A flat steel cover closes the contaminated exhaust space of a biosafety cabinet. Design the seal between the cover and the frame behind it; 400 a year are needed.

- Datum: the cover's lower left corner. The cover is 815 mm wide and 384 high.
- The frame's opening, 772 x 342 mm, starts 21 mm right of the datum and 22 above it.
- Studs stand on the frame 10.5 mm inside the cover's edges, with six equal spaces on each long side and three on each short one. Their shoulders are 9 mm across.
- The cover is tightened down on these shoulders, which fix the gap at 2.7 mm.
- The cover's stud holes are open to the room, so the seal must hold between them and the contaminated side.
- Tight at 500 Pa. Solvent vapour and decontamination gas reach it.
- The seal stays on the cover when that is taken off for a filter change, and must seal again afterwards.

The stud shoulders fix the gap, so the sheet's thickness alone sets the squeeze. Closed-cell neoprene foam 4 mm thick is pressed to 2.7: (4 - 2.7) / 4 = 33%. That is firm enough to seal and light enough for the foam to recover when the cover comes off. A 3 mm sheet would be squeezed by only 10%, which leaves little for an uneven frame. Closed cells matter, because air would seep through open ones.

The gasket is one frame-shaped piece of the cover's size, 815 x 384 mm, and a band 21 mm wide. In one piece it has no butt joints at the corners to leak. Its front face is glued all over to the cover, so that it comes off with the cover and not with the studs.

Its 18 holes are 9.5 mm, so the 9 mm shoulders pass through and meet the cover without trapping foam. Each hole leaves 5.75 mm of band on either side. The inner strip keeps the contaminated air away from the stud holes.

It is cut from sheet on a CNC knife table, which needs no die. It must not be laser cut: neoprene contains chlorine, and the beam would turn it into hydrogen chloride, which is toxic and corrodes the machine.

CAD program (OpenSCAD, mm):

```openscad
// Exhaust cover gasket, upright and at its free thickness.
// The cover's lower left corner is at x = -615, z = 1150. The face glued to the cover is at y = 8.3, and y runs toward the frame.

$fn = 96;

INSIDE = 1232;
T = 1.5;
WALL = INSIDE / 2;
BOX_X = 200;  // wall of the exhaust space
BOX_S = 1150;  // its floor
FRAME_N = 11;
RIM = 22;  // the frame's rim; the gasket's band is 1 narrower
COVER_GAP = 2.7;  // on the studs' shoulders, the cover squeezes its gasket by a third
FOAM = 4;
COVER_S = 1534;  // top of the covers
STUD_PITCH = 140;

COVER_N = FRAME_N - COVER_GAP - T;
EXHAUST_COVER = [[-WALL + 1, BOX_S], [BOX_X, BOX_S], [BOX_X, COVER_S], [-WALL + 1, COVER_S]];

function left(a, b) = [a.y - b.y, b.x - a.x] / norm(b - a);

// Evenly along each side of a cover, in the middle of its gasket.
function rim_places(outline) =
    let (
        n = len(outline),
        lefts = [for (i = [0 : n - 1]) left(outline[i], outline[(i + 1) % n])],
        inner = [for (i = [0 : n - 1])
            outline[i] + (lefts[(i + n - 1) % n] + lefts[i]) * (RIM - 1) / 2]
    )
    [for (i = [0 : n - 1])
        let (
            a = inner[i],
            run = inner[(i + 1) % n] - a,
            count = ceil(norm(run) / STUD_PITCH)
        )
        for (k = [0 : count - 1]) a + run * k / count];

module holes(places, d) {
    for (p = places)
        translate(p) circle(d = d);
}

module gasket(outline) {
    translate([0, COVER_N + T + FOAM, 0])
        rotate([90, 0, 0])
            linear_extrude(FOAM)
                difference() {
                    polygon(outline);
                    offset(delta = 1 - RIM) polygon(outline);
                    holes(rim_places(outline), 9.5);
                }
}

gasket(EXHAUST_COVER);
```
